It carries the signal connectors of a robot tool changer's tool half. Datum: changer axis, coupling face z = 0, front towards -y.

- Sits in a body pocket 60 mm wide, narrowing to 43 mm behind y = -50 (below z = -7.3, to 41 mm behind y = -51.5), back wall at y = -42.5, open above and in front. Tool plate at z = -38, with pockets 7 mm wide and 2.5 mm deep for cover screw heads at (0, -72.4), (0, -46.1) and (±26.6, -64.5), each running 5 mm forward.
- The wall has 3 mm dowels standing out 3.5 mm at x, z = (5, -15) and (-5, -32), and M3 threads at (0, -18) and (0, -25.5).
- Two socket inserts at (±11.5, -55): 15 mm pilot, 16.4 mm flange rising to z = -8 from below, with two ears that square it off at the same width to 5 mm in front of its axis.
- Two M23 receptacles on the front, y = -75.5, at x = ±15.5, z = -24: 19 mm spigot, four M2.5 screws on a 19.8 mm square.
- Leads are soldered beforehand and must pass in whole.
- Removable from the front and above; never touched by the robot half.
- Cable tug 200 N; dust and splashes; 200 a year.

Seats for inserts, dowels and receptacles must agree closely, so one block of 6061-T6 is milled from below, above, front and back, then anodised.

The top lies 0.3 mm below the coupling face, out of the robot half's reach. A recess 43 mm wide, 1.9 mm deep, takes a cover plate.

Each lead has its own cavity, open below. The 19 mm spigot bore runs 20 mm in from the front to join it, wide enough for an insert, whose flange and ears need 18.3 mm. There the insert is stood up and pushed into its 15 mm seat; a slot of 16.5 mm takes the ears and keeps it from turning.

Between the cavities stands a 6.5 mm web. The two M3 screws run through it, with heads sunk 9 mm in the front between the receptacles. Two cables at 200 N, 56 mm from the wall, load the upper screw with 0.9 kN; 1.3 N m clamps it with about 2.2 kN.

Rebates 1 mm deep around the cavities take gaskets, and four M3 threads hold a cover.

The model, in CadQuery:

```python
"""Electrical housing."""

from math import acos, atan2, cos, degrees, hypot, radians, sin, tan
import cadquery as cq

BODY_D = 180
EDGE = 0.4
FRONT_FLAT = 75.5
FRONT_LIP = 7
PITCH = {2.5: 0.45, 3: 0.5, 4: 0.7, 5: 0.8, 8: 1.25, 10: 1.5, 12: 1.75}  # ISO 261 coarse
BLOCK_W = 60
BLOCK_BACK = -50
TOP_W = 43
TOP_BACK = -42.5
TOP_R = 2.6
TOP_T = 1.9
TOP_SINK = 0.3
DECK_Z = -TOP_SINK - TOP_T
PLAY = 0.1
WELL_W = 41
WELL_BACK = -51.5
WELL_R = 4.3
HOUSING_H = 36.5
CAVITY_FRONT, CAVITY_SIDE, CAVITY_R, CAVITY_ROOF = -68.5, 23, 6.5, -13
BLOCK_SCREWS = [(0, -18), (0, -25.5)]
BLOCK_HOLE = 3.4
BLOCK_BORE = 6
BLOCK_SINK = 9
BLOCK_PINS = [(5, -15), (-5, -32)]
BLOCK_PIN_D = 3
BLOCK_PIN_SOCKET = 4
BLOCK_PIN_SLIP = BLOCK_PIN_D + 0.02
BLOCK_PIN_PILOT = BLOCK_PIN_D - 0.2
REAM_ROOM = 0.6
COVER_SCREWS = [(0, -72.4), (0, -46.1), (-26.6, -64.5), (26.6, -64.5)]
COVER_SCREW_D = 3
COVER_TAP = 5
COVER_DRILL = 6
REBATE_W = 1.5
REBATE_DEPTH = 1
FACE_AT = [(-11.5, -55), (11.5, -55)]
INSERT_SEAT = 15
INSERT_LEAD = 0.3
INSERT_FLANGE = 16.4
INSERT_FLANGE_Z = -8
KEY_SLOT = INSERT_FLANGE + 0.1
SIDE_X, SIDE_Z = (-15.5, 15.5), -24
M23_HOLES = 19.8
M23_SCREW_D = 2.5
M23_SPIGOT = 19
M23_TAP = 4.3
M23_DRILL = 5.1
WIRE_WAY_L = 20  # the spigot's bore runs on into the cavity, and lets a wired face insert pass


def polar(centre, r, angle):
    a = radians(angle)
    return centre[0] + r * cos(a), centre[1] + r * sin(a)


M23_CORNERS = [(i * M23_HOLES / 2, j * M23_HOLES / 2) for i in (-1, 1) for j in (-1, 1)]


def bore(points):
    """The room of a stepped hole."""
    profile = [(0, points[0][1]), *points]
    if points[-1][0] > 0:
        profile.append((0, points[-1][1]))
    return cq.Workplane("XZ").polyline(profile).close().revolve(360, (0, 0, 0), (0, 1, 0))


def point_length(d):
    """Length of a 118 degree drill point."""
    return d / 2 / tan(radians(59))


def drill_end(d, depth):
    return [(d / 2, -depth), (0, -depth - point_length(d))]


def mouth_of(d):
    return [(d / 2 + EDGE, 0), (d / 2, -EDGE)]


def tapped(d, thread, depth):
    core = d - PITCH[d]
    return bore([(d / 2, 0), (d / 2, -thread), (core / 2, -thread), *drill_end(core, depth)])


def reamed(d, depth):
    """A hole for one of the block's dowels."""
    return bore([*mouth_of(d), (d / 2, -depth), (BLOCK_PIN_PILOT / 2, -depth), *drill_end(BLOCK_PIN_PILOT, depth + REAM_ROOM)])


def placed(room, plane, origin, spots):
    """The room of a hole at each of the spots on a plane."""
    return (
        cq.Workplane(plane, origin=origin)
        .pushPoints(spots)
        .eachpoint(lambda loc: room.val().moved(loc), True)
    )


def tee(nose_w, shoulder_y, radius, front, height):
    """The electrical block's plan, extruded down: full width in front, a narrower nose behind."""
    wing, nose, shoulder = BLOCK_W / 2 - PLAY, nose_w / 2 - PLAY, shoulder_y - PLAY
    right = [(wing, front), (wing, shoulder), (nose, shoulder), (nose, TOP_BACK)]
    return (
        cq.Workplane("XY")
        .polyline(right + [(-x, y) for x, y in reversed(right)])
        .close()
        .extrude(-height)
        .edges("|Z and (not (<X or >X or <Y or >Y))")
        .fillet(radius + PLAY)
        .edges("|Z and (>Y or ((<X or >X) and (not <Y)))")
        .fillet(radius - PLAY)
    )


def cavity(z, height, margin=0):
    """The right wiring cavity: the key slot, widened outward in front, where a face insert is stood up."""
    axis, rear, radius = FACE_AT[1], KEY_SLOT / 2 + margin, CAVITY_R + margin
    x, y = axis
    inner, outer, front = x - rear, CAVITY_SIDE + margin, CAVITY_FRONT - margin
    corner = (outer - radius, front + radius)
    dx, dy = corner[0] - x, corner[1] - y
    normal = degrees(atan2(dy, dx) + acos((rear - radius) / hypot(dx, dy)))
    return (
        cq.Workplane("XY", origin=(0, 0, z))
        .moveTo(inner, front + radius)
        .lineTo(inner, y)
        .threePointArc(polar(axis, rear, (180 + normal) / 2), polar(axis, rear, normal))
        .lineTo(*polar(corner, radius, normal))
        .threePointArc(polar(corner, radius, (normal - 90) / 2), (outer - radius, front))
        .lineTo(inner + radius, front)
        .threePointArc(polar((inner + radius, front + radius), radius, 225), (inner, front + radius))
        .close()
        .extrude(height)
    )


SIDE_WALL = (0, -FRONT_FLAT, 0)

housing = (
    tee(TOP_W, BLOCK_BACK, TOP_R, -BODY_D, FRONT_LIP)
    .intersect(cq.Workplane("XY").circle(BODY_D / 2).extrude(-FRONT_LIP))
    .union(tee(WELL_W, WELL_BACK, WELL_R, -FRONT_FLAT, HOUSING_H))
    .cut(cq.Workplane("XY").rect(BLOCK_W, 2 * BODY_D).extrude(-TOP_SINK))
    .cut(cq.Workplane("XY").rect(TOP_W, 2 * BODY_D).extrude(DECK_Z))
)

# A cavity for each lead; its walls stand 1.9 mm or more from the bare contacts
slot_front = CAVITY_FRONT + KEY_SLOT / 2
slot_back = FACE_AT[0][1]
key_slots = (
    cq.Workplane("XY", origin=(0, 0, INSERT_FLANGE_Z))
    .pushPoints([(x, (y + slot_front) / 2) for x, y in FACE_AT])
    .slot2D(slot_back - slot_front + KEY_SLOT, KEY_SLOT, 90)
    .extrude(-HOUSING_H)
)
housing = housing.cut(key_slots)
for room in (cavity(CAVITY_ROOF, -HOUSING_H), cavity(-HOUSING_H, REBATE_DEPTH, REBATE_W)):
    housing = housing.cut(room).cut(room.mirror("YZ"))

insert_seat = bore([(INSERT_SEAT / 2, 0), (INSERT_SEAT / 2, INSERT_FLANGE_Z + INSERT_LEAD), (INSERT_SEAT / 2 + INSERT_LEAD, INSERT_FLANGE_Z)])
housing = housing.cut(placed(insert_seat, "XY", (0, 0, 0), FACE_AT))

spigot = bore([*mouth_of(M23_SPIGOT), (M23_SPIGOT / 2, -WIRE_WAY_L)])
housing = housing.cut(placed(spigot, "XZ", SIDE_WALL, [(x, SIDE_Z) for x in SIDE_X]))
m23_screws = [(x + i, SIDE_Z + j) for x in SIDE_X for i, j in M23_CORNERS]
housing = housing.cut(placed(tapped(M23_SCREW_D, M23_TAP, M23_DRILL), "XZ", SIDE_WALL, m23_screws))

# The block screws run through the web between the cavities
housing = (
    housing.copyWorkplane(cq.Workplane("XZ", origin=SIDE_WALL))
    .pushPoints(BLOCK_SCREWS)
    .cboreHole(BLOCK_HOLE, BLOCK_BORE, BLOCK_SINK)
)
housing = housing.cut(
    placed(reamed(BLOCK_PIN_SLIP, BLOCK_PIN_SOCKET), "ZX", (0, TOP_BACK, 0), [(z, x) for x, z in BLOCK_PINS])
)
housing = housing.cut(
    placed(tapped(COVER_SCREW_D, COVER_TAP, COVER_DRILL), "YX", (0, 0, -HOUSING_H), [(y, x) for x, y in COVER_SCREWS])
)

result = housing
```
